Children will bend this elbow and twist this wrist thousands of times. Design the outer shell of a toy robot's right forearm. Datum: the elbow's axis; v runs down the arm, u aft, and w outward from the seam.

The upper arm ends in a tongue between w = -4.5 and 4.5, with a 5.25 mm hole. The elbow must stop when straight and at 70°. The upper arm's lower faces rise from the axis, 39° in front and 8° behind. On the tongue's inner side a rubber ring is squeezed against the inner shell, whose screw tube registers at w = -6.7. A second screw tube stands at u = 3, v = 20.4 and registers at w = -1. Both take 2.3 x 8 mm tapping screws.

A cuff with a 19.4 mm bore covers v = 27.6 to 35.2. The hand's top wall lies at v = 35.5 to 37, with a 7.25 mm hole; below it is a ring squeezed to 1.2 mm. Ribs in the hand, 5.3 mm from the axis and with their faces 2.2 mm inward of the seam, stop the wrist at ±90°.

The elbow slips at about 65 mN·m. 200,000 a year.

Both joints must slip before anything breaks, so the shell supplies firm pivots and leaves the friction to the rings. It is injection-moulded in ABS with 1.5 mm walls, parted on the seam. Two places would be far thicker if they were left solid, and would sink in view and slow the moulding: the ridge on the outer face, 4.7 mm through at its crest, and the elbow's boss, a plug 7.6 mm wide and 6.1 mm deep behind the ear's face. So the ridge is cored from inside, which leaves 1.5 mm at its crest and about 1.3 mm on its flanks. The second screw's boss has to run up through that core, since a gap above it couldn't be moulded; beside its pilot hole nearly 3 mm stays, and a slight sink may still show there. The elbow's boss is cored from outside, 4.4 mm wide and down to w = 6.1, which leaves 1.6 mm round the core and under it.

The elbow pivot is a 5 mm post that passes right through the tongue and ends in the inner shell's tube at w = -6.7. The screw inside it closes the joint and squeezes the ring. A wider boss bears on the tongue's outer face. The ear round it is about 15 mm across.

The shell's upper edge falls 31° in front of the axis. With the upper arm's 39° that opens 70°, where the faces meet. Behind, both faces lie at 8° and touch when the arm is straight.

At the wrist the shell narrows to half of a 19.2 mm seat for the cuff, then half of a 7 mm neck and a 9.8 mm flange under the ring. A lug 4.4 mm wide stands 1.8 mm out from the flange and meets the hand's ribs.

The part in build123d (millimetres):

```python
"""Right forearm outer.

X runs aft and Y up the arm; the origin lies in the seam, 33 above the elbow's axis.
The shell is drawn with Z outward and mirrored at the end, so the finished part's outward side is toward -Z.
"""

import math
from functools import cache
from typing import NamedTuple
from build123d import *

WALL, THIN = 1.8, 1.5  # the ear's face, and the shell
DRAFT, PIN_DRAFT, SEAM_DRAFT = 1.0, 0.5, 2.5
PILOT_D = 1.9
CLEAR_D = 2.6
BOSS_D, WELL_D, TUBE_D, WELL_FLOOR, REGISTER = 5.0, 5.0, 7.6, 2.0, 1.0
RIB = 1.1
RING_GAP = 1.2
OUTER = "outer"
ELBOW_RANGE = 70
ELBOW, ELBOW_D, ELBOW_W, ELBOW_TONGUE = (0, -33), 15, 10.6, 4.5
FOREARM = [(-60.4, -11.3, 11.3, 10.9, 0.58), (-53, -10.7, 10.7, 10.1, 0.6), (-43, -11, 11, 10.4, 0.64), (-31, -10.6, 10.6, 10, 0.66)]
FOREARM_BUMP = [(-59.4, -1, 1, 10, 0.56), (-57.5, -3.6, 3.6, 12.2, 0.56), (-52, -5, 5, 13.3, 0.56), (-46.5, -3.6, 3.6, 12.2, 0.56), (-44, -1, 1, 9.4, 0.56)]
FOREARM_SCREW = (3, -53.4)
CUFF_V = (-68.2, -60.6)
CUFF_BORE = 19.4
WRIST_D, WRIST_FLANGE, WRIST_LUG = 7, 9.8, 4.4
HAND_TOP = -68.5


def turned(point, about, angle):
    a, du, dv = math.radians(angle), point[0] - about[0], point[1] - about[1]
    return about[0] + du * math.cos(a) - dv * math.sin(a), about[1] + du * math.sin(a) + dv * math.cos(a)


def toward(point, distance, angle):
    return turned((point[0] + distance, point[1]), point, angle)


def rectangle(u0, u1, v0, v1, radius=0):
    return [(u0, v0, radius), (u1, v0, radius), (u1, v1, radius), (u0, v1, radius)]


def outline(corners, grow=0.0):
    """A polygon of (u, v) or (u, v, radius), moved outward by grow."""
    points = [Vector(c[0], c[1]) for c in corners]
    hand = math.copysign(1, sum(a.cross(b).Z for a, b in zip(points, points[1:] + points[:1])))
    ends, edges = [], []
    for k, corner in enumerate(corners):
        before, after = (points[k] - points[k - 1]).normalized(), (points[(k + 1) % len(points)] - points[k]).normalized()
        bend = math.atan2(before.cross(after).Z, before.dot(after))
        out = (before - after).normalized() * math.copysign(1, bend)
        point = points[k] + out * (hand * grow / math.cos(bend / 2))
        if len(corner) > 2 and corner[2]:
            radius = max(corner[2] + grow * math.copysign(1, bend * hand), 0.15)
            run = radius * math.tan(abs(bend) / 2)
            ends.append((point - before * run, point - (before - after).normalized() * (radius / math.cos(bend / 2) - radius), point + after * run))
        else:
            ends.append((point,))
    for this, following in zip(ends, ends[1:] + ends[:1]):
        edges += [Edge.make_three_point_arc(*this)] if len(this) == 3 else []
        edges.append(Edge.make_line(this[-1], following[0]))
    return Wire(edges)


def prism(corners, w0, w1, grow=0.0, draft=DRAFT):
    """The outline at w0, narrowing toward w1 by the draft; a negative draft widens it."""
    taper = abs(w1 - w0) * math.tan(math.radians(draft))
    return Solid.make_loft([Pos(Z=w0) * outline(corners, grow), Pos(Z=w1) * outline(corners, grow - taper)], ruled=True)


def post(at, d, w0, w1, draft=PIN_DRAFT, edge=0.0):
    """A round boss, pin or hole of diameter d at w0, narrowing toward w1, where its edge may be broken."""
    r1, way = d / 2 - abs(w1 - w0) * math.tan(math.radians(draft)), math.copysign(1, w1 - w0)
    return spun([(0, w0), (d / 2, w0), *([(r1, w1 - way * edge), (r1 - edge, w1)] if edge else [(r1, w1)]), (0, w1)], at)


def spun(profile, at=(0, 0)):
    """A profile of (radius, w) turned about the pull."""
    return Solid.revolve(Face(Plane.XZ * outline(profile)), 360, Axis.Z).moved(Pos(*at))


def roller(profile, plane):
    """A profile of (radius, distance) turned about the normal of a plane."""
    return plane * spun(profile)


def upright(profile, u=0):
    """A profile of (radius, v) turned about an upright axis in the seam."""
    return roller(profile, Plane((u, 0, 0), (0, 0, -1), (0, 1, 0)))


def below(w=0.0):
    return Solid.make_box(600, 800, 100, Plane((-300, -400, w - 100)))


def evenly(rows, count):
    """Rows at even steps, on curves that pass through the given ones and never overshoot them."""
    steps = [math.hypot(b[0] - a[0], max(abs(q - p) for p, q in zip(a[1:4], b[1:4]))) for a, b in zip(rows, rows[1:])]
    rates = [[(q - p) / h for p, q in zip(a, b)] for a, b, h in zip(rows, rows[1:], steps)]
    slopes = [rates[0], *([2 * p * q / (p + q) if p * q > 0 else 0 for p, q in zip(a, b)] for a, b in zip(rates, rates[1:])), rates[-1]]
    out = []
    for i in range(count):
        s, k = i * sum(steps) / (count - 1), 0
        while k < len(steps) - 1 and s > steps[k]:
            s, k = s - steps[k], k + 1
        t, h = s / steps[k], steps[k]
        out.append([(1 + 2 * t) * (1 - t) ** 2 * a + t * (1 - t) ** 2 * h * p + t * t * (3 - 2 * t) * b + t * t * (t - 1) * h * q for a, b, p, q in zip(rows[k], rows[k + 1], slopes[k], slopes[k + 1])])
    return out


def skin(rows, grow=0.0, along="v", open_ends=(False, False), crest=None, base=0.0):
    """Half of a smooth body over the seam, lofted through rows of (station, from, to, depth, fullness) and moved out by grow.
    Its sides and ends lean in by the seam's draft. An open end runs 1 past the body's, for the room inside a shell."""
    rows, wires, slant = evenly(rows, min(2 * len(rows) + 2, 24)), [], math.tan(math.radians(SEAM_DRAFT))
    first, last = rows[0][0], rows[-1][0]
    for k, (s, a0, a1, depth, full) in enumerate(rows):
        near, far = rows[max(k - 1, 0)], rows[min(k + 1, len(rows) - 1)]
        slopes = [(far[i] - near[i]) / (far[0] - near[0]) for i in (1, 2, 3)]
        fades = [max(0, 1 - abs(s - end) / min(12, (last - first) / 2)) ** 2 for end in (first, last)]
        shift = (-1 if open_ends[0] else -grow) * fades[0] + (1 if open_ends[1] else grow) * fades[1]
        g0, g1, gw = (grow * min(math.hypot(1, m), 1.5) + way * m * shift * (abs(m) < 1 or (1 / abs(m)) ** 2) for m, way in zip(slopes, (-1, 1, 1))) if grow else (0, 0, 0)
        middle = (a0 + a1) / 2 if crest is None else crest
        a0, a1, depth = min(a0 - g0, middle - 0.3 * (middle - a0)), max(a1 + g1, middle + 0.3 * (a1 - middle)), max(depth + gw, 0.3 * depth)
        shear, rise = slant * (1 - 2 * (s - first) / (last - first)), base + full * (depth - base)
        inset = min(slant * rise, 0.4 * (1 - full) * min(a1 - middle, middle - a0) + 0.05)
        poles = [(a0, base), (a0 + inset, rise), (middle + full * (a0 - middle), depth), (middle, depth), (middle + full * (a1 - middle), depth), (a1 - inset, rise), (a1, base)]
        poles = [(a, s + shift + shear * w, w) if along == "v" else (s + shift + shear * w, a, w) for a, w in poles]
        arch = Edge.make_bspline(poles, [0, 0, 0, 0, 1, 1, 1, 2, 2, 2, 2], 3) if crest else Edge.make_bspline(poles[:3] + poles[4:], [0, 0, 0, 0, 1, 1, 2, 2, 2, 2], 3)
        wires.append(Wire([arch, Edge.make_line(poles[-1], poles[0])]))
    return Solid.make_loft(wires)


def room(rows, wall=WALL, **options):
    return skin(rows, -wall, base=-0.5, **options)


def height(solid, at):
    """How far the solid's top lies over the seam at a point."""
    return max(point.Z for point, _ in solid.find_intersection_points(Axis((*at, 0), (0, 0, 1))))


class Moulding(NamedTuple):
    form: Part  # what the cavity gives
    hollow: Part  # what the core takes out of it
    spigots: tuple = ()  # what reaches across the parting
    land: Part = None  # the core's side of the parting, where that isn't the seam


@cache
def shot(moulding):
    with BuildPart() as piece:
        add(moulding.form)
        add(moulding.hollow, mode=Mode.SUBTRACT)
        if moulding.spigots:
            add(list(moulding.spigots))
    return piece.part


def moulded(moulding, *mirrors):
    piece = shot(moulding)
    for plane in mirrors:
        piece = mirror(piece, about=plane)
    return piece


def boss(at, d=BOSS_D, start=-1.0):
    return post(at, d, start, 36, -PIN_DRAFT)


def web(at, angle, length=9, start=0.6, wide=RIB):
    """A rib that ties a boss to the wall beside it."""
    return prism([turned((at[0] + u, at[1] + v), at, angle) for u, v in ((0, -wide / 2), (length, -wide / 2), (length, wide / 2), (0, wide / 2))], start, 36, draft=-PIN_DRAFT)


def pilot(at, depth, reach=REGISTER):
    return post(at, PILOT_D, -reach - 0.5, min(depth, 14 - reach))


def spigot(at, reach=REGISTER, start=0.3):
    """The end of a screw's boss, which registers in the tube of the other half."""
    return post(at, BOSS_D + lean(start + reach, PIN_DRAFT), start, -reach, edge=0.3).cut(pilot(at, start + 1, reach))


def well(at, reach=REGISTER):
    return post(at, WELL_D, reach + WELL_FLOOR, 45, -PIN_DRAFT)


def socket(at, reach=REGISTER):
    """The register and the screw's hole at the end of a tube."""
    r, top = BOSS_D / 2 + 0.08, reach + WELL_FLOOR + 0.5
    return spun([(0, reach - 3.5), (r + lean(3.5), reach - 3.5), (r, reach), (CLEAR_D / 2 + lean(2.5), reach), (CLEAR_D / 2, top), (0, top)], at)


def lean(depth, draft=DRAFT):
    return depth * math.tan(math.radians(draft))


def ear_dish(at, d, w):
    """The ring that is sunk in the face of a joint's boss."""
    return spun([(0.2 * d, w + 1), (0.2 * d, w - 0.15), (0.22 * d, w - 0.6), (0.28 * d, w - 0.6), (0.31 * d, w + 0.01), (0.31 * d, w + 1)], at)


ELBOW_REACH = ELBOW_TONGUE + RING_GAP + REGISTER


def elbow_vee(front, up):
    """All that lies above (1) or below (-1) two faces through the elbow; the rear one stops the arm when straight."""
    a, b = toward(ELBOW, 25, 180 - front), toward(ELBOW, 25, 8)
    return [a, ELBOW, b, (b[0], ELBOW[1] + 30 * up), (a[0], ELBOW[1] + 30 * up)]


WRIST_RING = HAND_TOP - THIN  # underside of the hand's top wall


@cache
def forearm(half):
    inside, vee, flange = room(FOREARM, THIN), elbow_vee(39 - ELBOW_RANGE, 1), WRIST_RING - RING_GAP
    r, end = CUFF_BORE / 2 - 0.1, HAND_TOP + 0.02
    with BuildPart() as form:
        add(skin(FOREARM))
        add(prism(vee, -1, 15, draft=-DRAFT), mode=Mode.SUBTRACT)
        add(post(ELBOW, ELBOW_D + 0.3, 0, ELBOW_W, DRAFT, 0.8))
        add(upright([(0, CUFF_V[1] + 2), (r, CUFF_V[1] + 2), (r, end + 0.6), (r - 0.5, end + 0.1), (WRIST_D / 2, end), (WRIST_D / 2, flange), (WRIST_FLANGE / 2, flange - 0.03), (WRIST_FLANGE / 2, flange - THIN), (0, flange - THIN - 0.1)]).cut(below()))
        if half == OUTER:
            add([skin(FOREARM_BUMP), prism(rectangle(-WRIST_LUG / 2, WRIST_LUG / 2, flange - THIN + 0.1, flange - 0.1), 0, WRIST_FLANGE / 2 + 1.8, draft=PIN_DRAFT)])
            add(ear_dish(ELBOW, ELBOW_D, ELBOW_W), mode=Mode.SUBTRACT)
            add(post(ELBOW, TUBE_D - 3.2, ELBOW_TONGUE + 1.6, 20, -DRAFT), mode=Mode.SUBTRACT)  # cores the elbow's boss from outside
        else:
            add([well(ELBOW, ELBOW_REACH), well(FOREARM_SCREW)], mode=Mode.SUBTRACT)
    with BuildPart() as hollow:
        add(inside)
        add(prism(vee, -1, 15, grow=THIN, draft=-DRAFT), mode=Mode.SUBTRACT)
        add([post(ELBOW, ELBOW_D - 2.8, -0.5, ELBOW_W - WALL), post(ELBOW, ELBOW_D + 0.7, -0.5, ELBOW_TONGUE + 0.3)])
        add(upright([(0, CUFF_V[1] + 3), (r - THIN, CUFF_V[1] + 3), (r - THIN, end + THIN + 0.1), (WRIST_D / 2 - THIN, end + THIN), (WRIST_D / 2 - THIN, flange - 3), (0, flange - 3)]))
        if half == OUTER:
            add(room(FOREARM_BUMP, THIN))  # cores the ridge; the screw's boss runs up through it
            add([boss(ELBOW, TUBE_D, ELBOW_TONGUE + 0.02), boss(FOREARM_SCREW), web(FOREARM_SCREW, 0)], mode=Mode.SUBTRACT)
            add(pilot(FOREARM_SCREW, height(inside, FOREARM_SCREW)))
        else:
            add([boss(ELBOW, TUBE_D + 0.6, ELBOW_REACH - REGISTER), boss(FOREARM_SCREW, TUBE_D)], mode=Mode.SUBTRACT)
            add([socket(ELBOW, ELBOW_REACH), socket(FOREARM_SCREW)])
    return Moulding(form.part, hollow.part, (spigot(ELBOW, ELBOW_REACH, ELBOW_TONGUE + 0.5), spigot(FOREARM_SCREW)) if half == OUTER else ())


result = moulded(forearm(OUTER), Plane.XY)
```
